Spatter and dust must be kept off the wire feeder that rides on a robot's elbow. The feeder stands on a laminate plate 286 mm long, 218 wide and 12 thick, which has M4 threads in its edges at mid-thickness. From the plate's rear right lower corner, those in the right edge lie 22, 124 and 226 mm forward, and those in the front edge 60 and 206 mm to the left. The plate parts the feeder, which is live during welding, from the robot's metal. The aluminium bracket under the plate stands out 8 mm at the front, from 23 to 117 mm left. A torch cable with a 38 mm sleeve leaves at the front, 172 mm left and 101 up; an 11 mm gas nipple 26 mm left and 26 up. The feeder's open pressure arms reach 191 mm up, its motor 217. Its knobs swing out 8 mm past the left edge, where the operator threads the wire; leads and wire come in from behind. The yearly need is 80.

The operator works from the left and cables come in from behind, so those two sides stay open. Roof, right wall, front wall and a 24 mm lip along the open side are folded from one laser-cut blank of 1.2 mm DC01, then powder coated. The lip stiffens the roof's free edge.

The roof lies 234 mm above the plate's underside, about 40 mm over the open pressure arms and 16 mm over the motor.

The front has a 44 mm slot, open at the bottom, that ends round the torch cable. The hood therefore lifts off without unplugging the torch. The gas nipple gets a plain 16 mm hole, since it screws in from outside afterwards; it must come out again before the hood is lifted.

By itself the slot would stay open for 70 mm between plate and cable, in the wall that faces the arc, and spatter would reach the feeder. A separate strip of the same sheet therefore fills the slot, 42 mm wide and 90 high, its top hollowed to a 42 mm circle round the sleeve. Two M4 screws in the plate's front edge, 160 and 184 mm left, hold it, and it stays there when the hood lifts off.

Front and right wall meet in a seam with a 0.1 mm gap and need no weld. Near the roof the flanges stop 1 mm short of each other's bends, so that the sheet folds without tearing. Five 4.5 mm holes take the M4 screws into the plate's edges.

A straight lower edge of the front wall would stand on the bracket with only paint between them, and welding current could pass into the robot if loose wire touched the hood. This edge is therefore cut 8 mm higher from 15 to 125 mm left, which also leaves 8 mm on each side of the bracket, since spatter that settles on the bracket would bridge a narrow gap; the wall still covers the plate's upper 4 mm.

The cut takes the place of a hole 60 mm left, so this hole lies 135 mm left, clear of the bracket. The plate's designer is asked to move the thread there too, and to add the strip's two at 160 and 184 mm left, all M4, 11 mm deep and at mid-thickness. Until the plate has these three, the strip and one of the hood's front screws have no hold.

CAD program (build123d, mm):

```python
"""Hood. Roof, right wall, front wall and a lip on the left; open behind and on the feeder's side.
A strip, which is a piece of its own, fills the slot below the torch cable.
x runs forward, y to the left and z up; the plate's rear right lower corner lies at (-134, -60, 84)."""

from collections import namedtuple
from build123d import *

WAYS = {"+X": (1, 0, 0), "-X": (-1, 0, 0), "+Y": (0, 1, 0), "-Y": (0, -1, 0), "+Z": (0, 0, 1), "-Z": (0, 0, -1)}
LOW, HIGH = (Align.CENTER, Align.CENTER, Align.MIN), (Align.CENTER, Align.CENTER, Align.MAX)


def at(x=0, y=0, z=0, way="+Z"):
    """A place on a face; its own z points out of the metal, along way."""
    return Plane((x, y, z), x_dir=(0, 1, 0) if "X" in way else (1, 0, 0), z_dir=WAYS[way]).location


def lifted(places, by):
    return [place * Pos(0, 0, by) for place in places]


PITCH = {3: 0.5, 4: 0.7, 5: 0.8, 6: 1, 8: 1.25, 10: 1.5, 12: 1.75, 16: 2}
TAP_DRILL = {3: 2.5, 4: 3.3, 5: 4.2, 6: 5, 8: 6.8, 10: 8.5, 12: 10.2, 16: 14}
CLEAR = {3: 3.4, 4: 4.5, 5: 5.5, 6: 6.6, 8: 9, 10: 11, 12: 13.5, 16: 18}
FLAT_HEAD = {6: 13.44}  # ISO 10642
LEAD_IN = 0.5  # chamfer of every spigot, seat and shaft end
STOCK = 3  # machining allowance on castings
RUN_OUT = 3  # pitches of drilled hole beyond a blind thread
Facing = namedtuple("Facing", "place width height stock", defaults=(STOCK,))
Bore = namedtuple("Bore", "place d depth cored fit", defaults=(0, False))
Pocket = namedtuple("Pocket", "place width height radius depth")
Undercut = namedtuple("Undercut", "place outside d width")  # the back of a flange
Drilled = namedtuple("Drilled", "places d depth")
Gauged = namedtuple("Gauged", "places d depth")  # blind and reamed, for a pin of the zeroing gauge
Countersunk = namedtuple("Countersunk", "places m depth")
Tapped = namedtuple("Tapped", "places m depth through fine", defaults=(False, 0))  # fine: the pitch, where it isn't the coarse one


def thread_of(f):
    """The tap drill and the pitch of a tapped hole."""
    return (f.m - f.fine, f.fine) if f.fine else (TAP_DRILL[f.m], PITCH[f.m])


def machine(*features):
    """Cuts the features from the piece that is being built."""
    for f in features:
        if isinstance(f, Facing):
            with Locations(f.place):
                Box(f.width, f.height, f.stock + 1, align=LOW, mode=Mode.SUBTRACT)
        elif isinstance(f, Bore):
            edge = LEAD_IN if f.fit else 0.0
            wall = [(f.d + 2 * edge, 0), (f.d, -edge)] if f.fit else [(f.d, 0)]
            add(f.place * spun([(0, 0), *wall, (f.d, -f.depth), (0, -f.depth)]), mode=Mode.SUBTRACT)
        elif isinstance(f, Pocket):
            with BuildSketch(f.place) as mouth:
                RectangleRounded(f.width, f.height, f.radius)
            extrude(mouth.sketch, -f.depth, mode=Mode.SUBTRACT)
        elif isinstance(f, Undercut):
            add(f.place * spun([(f.d, 0), (f.outside + 2, 0), (f.outside + 2, -f.width), (f.d, -f.width)]), mode=Mode.SUBTRACT)
        elif isinstance(f, Tapped):
            core, pitch = thread_of(f)
            end = f.depth + RUN_OUT * pitch
            floor = [(0, -f.depth)] if f.through else [(core, -f.depth), (core, -end), (0, -end)]
            with Locations(*f.places):
                add(spun([(0, 0), (f.m, 0), (f.m, -f.depth), *floor]), mode=Mode.SUBTRACT)
        elif isinstance(f, Gauged):
            with Locations(*f.places):
                add(spun([(0, 0), (f.d, 0), (f.d, -f.depth), (0, -f.depth - 0.3 * f.d)]), mode=Mode.SUBTRACT)
        elif isinstance(f, Countersunk):
            mouth, hole = FLAT_HEAD[f.m], CLEAR[f.m]
            with Locations(*f.places):
                add(spun([(0, 0), (mouth, 0), (hole, (hole - mouth) / 2), (hole, -f.depth), (0, -f.depth)]), mode=Mode.SUBTRACT)
        else:
            with Locations(*f.places):
                Cylinder(f.d / 2, f.depth, align=HIGH, mode=Mode.SUBTRACT)


def spun(outline):
    """A solid of revolution about z, from (diameter, z) corners."""
    with BuildPart() as solid:
        with BuildSketch(Plane.XZ) as half:
            Polygon(*[(d / 2, z) for d, z in outline], align=None)
        revolve(half.sketch, Axis.Z)
    return solid.part


def block(xs, ys, zs, mode=Mode.ADD):
    with Locations((min(xs), min(ys), min(zs))):
        Box(*(abs(b - a) for a, b in (xs, ys, zs)), align=Align.MIN, mode=mode)


def folded(points, thickness, radius):
    """The section of a bent sheet, which lies to the left of its outer or inner line."""
    legs = [(Vector(b) - Vector(a)).normalized() for a, b in zip(points, points[1:])]
    lefts = [Vector(-leg.Y, leg.X) for leg in legs]
    shifts = [lefts[0], *((a + b) / (1 + a.dot(b)) for a, b in zip(lefts, lefts[1:])), lefts[-1]]
    other = [Vector(p) + shift * thickness for p, shift in zip(points, shifts)]
    with BuildSketch() as sketch:
        Polygon(*points, *[(p.X, p.Y) for p in other[::-1]], align=None)
        for k in range(1, len(points) - 1):
            inner, outer = (other[k], points[k]) if legs[k - 1].cross(legs[k]).Z > 0 else (points[k], other[k])
            fillet(sketch.vertices().sort_by_distance(inner)[0], radius)
            fillet(sketch.vertices().sort_by_distance(outer)[0], radius + thickness)
    return sketch.sketch


FEEDER_PAD_AT = at(100, 0, 72)
BRACKET_SIZE = (170, 94, 12)  # it and its screws keep 12 away from the live feeder's foot and screws
TRAY_X = (-134, 152)
TRAY_Y = (-60, 158)
TRAY_T = 12
TRAY_Z = FEEDER_PAD_AT.position.Z + BRACKET_SIZE[2]
FEEDER_Z = TRAY_Z + TRAY_T
VALVE_AT = at(124, -34, FEEDER_Z)
HOOD_T, HOOD_R, HOOD_TOP, HOOD_LIP = 1.2, 1.2, 318, 24
HOOD_SIDE_HOLES = [at(x, TRAY_Y[0], TRAY_Z + TRAY_T / 2, "-Y") for x in (-112, -10, 92)]
HOOD_FRONT_HOLES = [at(TRAY_X[1], y, TRAY_Z + TRAY_T / 2, "+X") for y in (75, 146)]
HOOD_NOTCH_Y, HOOD_NOTCH_H = (-45, 65), 8  # keeps the front wall 8 away from the bracket, which stands out from y = -37 to 57
STRIP = (42, 90)  # it stays on the plate when the hood lifts off
STRIP_HOLES = [at(TRAY_X[1], y, TRAY_Z + TRAY_T / 2, "+X") for y in (100, 124)]
WIRE_Y, WIRE_Z = 112, 185
HOOD_SLOT, GAS_HOLE, GAS_Z = 44, 16, FEEDER_Z + 14
HOOD_Y = (TRAY_Y[0] - HOOD_T, TRAY_Y[1] + HOOD_T)
HOOD_RELIEF, HOOD_SEAM = HOOD_T + HOOD_R + 1, HOOD_T + 0.1  # the flanges stop short of each other's bends; below these, the two walls meet in a seam
HOOD_SEAM_TOP = HOOD_TOP - 5

front = TRAY_X[1] + HOOD_T
with BuildPart() as hood:
    across = folded([(HOOD_Y[1], HOOD_TOP - HOOD_LIP), (HOOD_Y[1], HOOD_TOP), (HOOD_Y[0], HOOD_TOP), (HOOD_Y[0], TRAY_Z)], HOOD_T, HOOD_R)
    extrude(at(TRAY_X[0], way="+X") * across, front - HOOD_RELIEF - TRAY_X[0])
    along = folded([(front, TRAY_Z), (front, HOOD_TOP), (front - 10, HOOD_TOP)], HOOD_T, HOOD_R)
    extrude(at(y=HOOD_Y[1] - HOOD_RELIEF, way="-Y") * along, HOOD_Y[1] - HOOD_Y[0] - 2 * HOOD_RELIEF)
    block((front - HOOD_RELIEF, front - HOOD_SEAM), (HOOD_Y[0], TRAY_Y[0]), (TRAY_Z, HOOD_SEAM_TOP))
    block((TRAY_X[1], front), (HOOD_Y[0] + HOOD_SEAM, HOOD_Y[0] + HOOD_RELIEF), (TRAY_Z, HOOD_SEAM_TOP))
    with BuildSketch(at(front, WIRE_Y, TRAY_Z, "+X")):
        SlotCenterToCenter(2 * (WIRE_Z - TRAY_Z), HOOD_SLOT, rotation=90)
    extrude(amount=-HOOD_T, mode=Mode.SUBTRACT)
    block((TRAY_X[1] - 1, front + 1), HOOD_NOTCH_Y, (TRAY_Z - 1, TRAY_Z + HOOD_NOTCH_H), Mode.SUBTRACT)
    machine(Drilled(lifted(HOOD_SIDE_HOLES + HOOD_FRONT_HOLES, HOOD_T), CLEAR[4], HOOD_T), Drilled([at(front, VALVE_AT.position.Y, GAS_Z, "+X")], GAS_HOLE, HOOD_T))

with BuildPart() as strip:  # cut and coated by itself, so the result below leaves it out
    with BuildSketch(at(front, WIRE_Y, TRAY_Z, "+X")):
        Rectangle(*STRIP, align=(Align.CENTER, Align.MIN))
        with Locations((0, WIRE_Z - TRAY_Z)):  # hollowed round the torch cable's sleeve
            Circle(STRIP[0] / 2, mode=Mode.SUBTRACT)
    extrude(amount=-HOOD_T)
    machine(Drilled(lifted(STRIP_HOLES, HOOD_T), CLEAR[4], HOOD_T))

result = hood.part
```
